A servo motor stands upright on a robot's turret and drives a gear deep below it. Design the piece that joins them. Distances run down the shaft from the motor's flange face.

- Motor shaft: 22 mm diameter, ending at 50 mm; key 6 × 32 mm from 16 to 48 mm; M6 thread in its end.
- Needle bearing without inner ring: for a 28 mm journal, from 54 to 70 mm.
- Driven gear: 60 teeth, module 1.25, 20°, from 85 to 101 mm, axis 48.75 mm away. Ratio 3.33.
- Room: 38 mm bore above the bearing, 27 mm bore below 72 mm, a fixed floor at 105 mm.
- Torque 4.8 N m rated and 14.3 N m peak, reversing, at 3,000 rpm, in grease.
- The motor must lift out with this piece attached.
- Yearly need: 400.

Eighteen teeth give the ratio and a 25 mm tip. That passes through the 28 mm bearing, so motor and pinion lift out together.

The needles run directly on the piece, which therefore needs a hard journal as well as hard teeth. It is turned from 16MnCr5 bar, hobbed and case hardened, then ground in the bore and on the journal. The teeth are 18 mm wide and overlap the gear by 1 mm at each end.

A 19 mm neck between journal and teeth lies just below the tooth roots and lets the hob run out. Peak tooth load is 14.3 / 0.01125 / cos 20° = 1,353 N. At 22 mm from the journal's end it bends the bored neck to about 45 MPa.

An M6 screw, its head sunk 7 mm into the toothed end, pulls the bore's floor against the motor shaft. The keyway is blind, so a 7 mm cross hole gives the slotting tool its run-out.

The part in CadQuery (millimetres):

```python
"""J1 pinion."""

import math
import cadquery as cq

LEAD = 0.5  # lead-in chamfer of seats
KEYWAYS = {2: (1.2, 1.0), 3: (1.8, 1.4), 4: (2.5, 1.8), 5: (3, 2.3), 6: (3.5, 2.8)}  # DIN 6885: depth in shaft and hub
CLEAR = {3: 3.4, 4: 4.5, 5: 5.5, 6: 6.6, 8: 9, 10: 11, 12: 13.5, 16: 18}
SINK = {3: 6.5, 4: 8, 5: 10, 6: 11, 8: 15, 10: 17, 12: 20, 16: 32}  # counterbores and spot faces

SERVO_SHAFT, SERVO_REACH, SERVO_KEY = 22, 50, 6  # diameter, length and key width of the motor's shaft
RV_J1_OUT = 50
J1_SEAT = 100
J1_FACE = J1_SEAT + RV_J1_OUT
J1_MODULE = 1.25
J1_PINION = 18
J1_GEAR_W = 16
J1_GEAR_Z = J1_FACE + 4
NEEDLE, NEEDLE_Z = (28, 35, 16), 185  # HK2816, which carries the pinion beside its teeth
PAD_TOP = 255
BACKLASH = 0.03


def polar(r, angle):
    return r * math.cos(math.radians(angle)), r * math.sin(math.radians(angle))


def gear_outline(sketch, module, teeth, play):
    """Involute teeth of 20 degrees, one of them on the plane's x."""
    pitch = module * teeth / 2
    base, tip, root = pitch * math.cos(math.radians(20)), pitch + module, pitch - 1.25 * module
    low = max(base, root)
    middle = (low + tip) / 2 - 0.1 * module

    def at(r, side, k):
        return polar(r, 360 * k / teeth + side * tooth_angle(r, pitch, module, play))

    sketch = sketch.moveTo(*at(root, -1, 0))
    for k in range(teeth):
        if low > root:
            sketch = sketch.lineTo(*at(low, -1, k))
        sketch = (
            sketch.threePointArc(at(middle, -1, k), at(tip, -1, k))
            .threePointArc(polar(tip, 360 * k / teeth), at(tip, 1, k))
            .threePointArc(at(middle, 1, k), at(low, 1, k))
        )
        if low > root:
            sketch = sketch.lineTo(*at(root, 1, k))
        sketch = sketch.threePointArc(polar(root, 360 * (k + 0.5) / teeth), at(root, -1, (k + 1) % teeth))
    return sketch.close()


def tooth_angle(r, pitch, module, play):
    """Half a tooth's width at radius r, in degrees."""
    base = pitch * math.cos(math.radians(20))

    def involute(radius):
        a = math.acos(base / max(radius, base))
        return math.tan(a) - a

    return math.degrees((math.pi * module / 2 - play) / (2 * pitch) + involute(pitch) - involute(r))


JOURNAL = NEEDLE[0] - 0.01, PAD_TOP - NEEDLE_Z - NEEDLE[2] - 1, PAD_TOP - NEEDLE_Z + 1  # the needles' track: diameter, from, to
PINION_HUB, PINION_NECK = (32, 12), 19
PINION_TEETH = PAD_TOP - J1_GEAR_Z - J1_GEAR_W - 1, PAD_TOP - J1_GEAR_Z + 1
PINION_SCREW = PINION_TEETH[1] - 7
PINION_TIP = J1_MODULE * (J1_PINION + 2)
J1_PINION_BLANK = [  # radius, height
    (SERVO_SHAFT / 2, PINION_HUB[1] + LEAD),
    (SERVO_SHAFT / 2 + LEAD, PINION_HUB[1]),
    (PINION_HUB[0] / 2 - LEAD, PINION_HUB[1]),
    (PINION_HUB[0] / 2, PINION_HUB[1] + LEAD),
    (PINION_HUB[0] / 2, JOURNAL[1]),
    (JOURNAL[0] / 2, JOURNAL[1]),
    (JOURNAL[0] / 2, JOURNAL[2] - 1),
    (JOURNAL[0] / 2 - 1, JOURNAL[2]),
    (PINION_NECK / 2, JOURNAL[2]),
    (PINION_NECK / 2, PINION_TEETH[0]),
    (PINION_TIP / 2, PINION_TEETH[0]),
    (PINION_TIP / 2, PINION_TEETH[1] - LEAD),
    (PINION_TIP / 2 - LEAD, PINION_TEETH[1]),
    (SINK[6] / 2, PINION_TEETH[1]),
    (SINK[6] / 2, PINION_SCREW),
    (CLEAR[6] / 2, PINION_SCREW),
    (CLEAR[6] / 2, SERVO_REACH),
    (SERVO_SHAFT / 2, SERVO_REACH),
]
KEYWAY_END = SERVO_REACH - 5

pinion = cq.Workplane("XZ").polyline(J1_PINION_BLANK).close().revolve(360, (0, 0, 0), (0, 1, 0))

keyway = cq.Workplane("XY", origin=(0, 0, PINION_HUB[1])).box(
    SERVO_SHAFT / 2 + KEYWAYS[SERVO_KEY][1], SERVO_KEY, KEYWAY_END - PINION_HUB[1], centered=(False, True, False)
)
pinion = pinion.cut(keyway)

# where the slotting tool runs out
relief = cq.Workplane("YZ", origin=(PINION_HUB[0] / 2, 0, KEYWAY_END)).circle(7 / 2).extrude(-7)
pinion = pinion.cut(relief)

gaps = gear_outline(
    cq.Workplane("XY", origin=(0, 0, PINION_TEETH[0])).circle(J1_MODULE * (J1_PINION / 2 + 2)),
    J1_MODULE, J1_PINION, BACKLASH,
).extrude(PINION_TEETH[1] - PINION_TEETH[0])
pinion = pinion.cut(gaps)

result = pinion
```
